The front lens of a sextant's telescope needs a holder that screws into the end of the tube.

1. Datum: the tube's front face.
2. The tube is 19.5 mm in outside diameter, with an M18 × 0.5 inside thread 6 mm deep. It goes front end first through the sextant's ring, so the holder must pass the ring's M21 × 0.75 inside thread, which is 20.19 mm across its crests.
3. The lens is 15 mm in diameter and about 3 mm thick, with its curved face outward. The edge of that face sits 0.2 mm ahead of the datum.
4. At least 12 mm of the lens must stay clear.
5. The lens must not fall out forward, and the holder must unscrew by hand for cleaning.
6. It meets salt spray and the odd knock on the front edge.
7. Needed: 200 a year.

The lens goes in from behind against a lip, so it cannot leave forward, and it is cemented there. The lip is 2.7 mm thick with a 13.5 mm opening, and covers 0.75 mm of the lens all round.

The holder is turned from free-cutting brass. Its bore is 15.1 mm, leaving a thin, even gap for cement. Outside is an M18 × 0.5 thread, 4.5 mm long, which ends before the tube's thread does, so the rim seats on the tube's face and fixes the lens's place. A relief behind the rim lets the thread run right up to it and still leaves 1.1 mm of wall.

The rim is 20 mm in diameter, slightly proud of the tube, and just passes the ring. It stands 3 mm forward, with a chamfered edge against knocks, and has a straight knurl, which gives fingertips 2.7 mm of toothed edge to turn it by. A smooth rim 1.3 mm long is too hard to unscrew by hand: it has 1 mm of straight edge only 0.25 mm proud, so fingers bear on the tube as well. The knurl has 80 teeth and is 0.25 mm deep, down to the tube's own diameter, so the seat stays whole. It is cut, not rolled, as rolling raises the crests and the ring leaves only 0.19 mm over their 20 mm. The outside is varnished and the thread masked.

The model, in FreeCAD:

```python
"""Objective cell."""

import FreeCAD as App
import Part
from FreeCAD import Vector

SEAM = 0.1
PITCH = {2: 0.4, 2.5: 0.45, 3: 0.5, 4: 0.7, 14: 1, 16: 0.5, 18: 0.5, 21: 0.75}  # ISO metric, fine from M14
EYE_THREAD = 18
OBJECTIVE_RIM = 3
KNURL_TEETH = 80
KNURL_DEPTH = 0.25  # down to the tube's own diameter
OBJECTIVE_STUD = 4.5
OBJECTIVE_SEAT = 0.3
APERTURE = 13.5
OPTIC_D = 15

AXIS = Vector(0, 0, 1)


def section(*points):
    """The half section of a turned piece, through (diameter, z) corners."""
    corners = [Vector(d / 2, 0, z) for d, z in points]
    return Part.Face(Part.makePolygon(corners + corners[:1]))


def relief(d):
    return max(1.1, 1.6 * PITCH[d])


def stud(d, shoulder, tip):
    """Corners of an outside thread from its shoulder: relief, crest and chamfer."""
    out, depth = 1 if tip > shoulder else -1, 0.7 * PITCH[d]
    root, start = d - 2 * depth, shoulder + out * relief(d)
    return [(root, shoulder), (root, start), (d, start), (d, tip - out * depth), (root, tip)]


cell = section(
    (OPTIC_D + SEAM, -OBJECTIVE_STUD),
    *stud(EYE_THREAD, 0, -OBJECTIVE_STUD)[::-1],
    (20, 0),
    (20, OBJECTIVE_RIM - 0.3),
    (19.4, OBJECTIVE_RIM),
    (APERTURE, OBJECTIVE_RIM),
    (APERTURE, OBJECTIVE_SEAT),
    (OPTIC_D + SEAM, OBJECTIVE_SEAT),
).revolve(Vector(), AXIS, 360)

# The revolution starts in a groove, so that no crest is split in two
cell = cell.rotated(Vector(), AXIS, 180 / KNURL_TEETH)

# The rim's straight knurl: cut, not rolled, so that its crests stay at 20
groove = Part.Face(
    Part.makePolygon(
        [
            Vector(20 / 2 + KNURL_DEPTH, 0, -1),
            Vector(20 / 2, KNURL_DEPTH, -1),
            Vector(20 / 2 - KNURL_DEPTH, 0, -1),
            Vector(20 / 2, -KNURL_DEPTH, -1),
            Vector(20 / 2 + KNURL_DEPTH, 0, -1),
        ]
    )
).extrude(Vector(0, 0, OBJECTIVE_RIM + 2))
grooves = [groove.rotated(Vector(), AXIS, (i + 0.5) * 360 / KNURL_TEETH) for i in range(KNURL_TEETH)]

result = cell.cut(grooves)
Part.show(result)
```
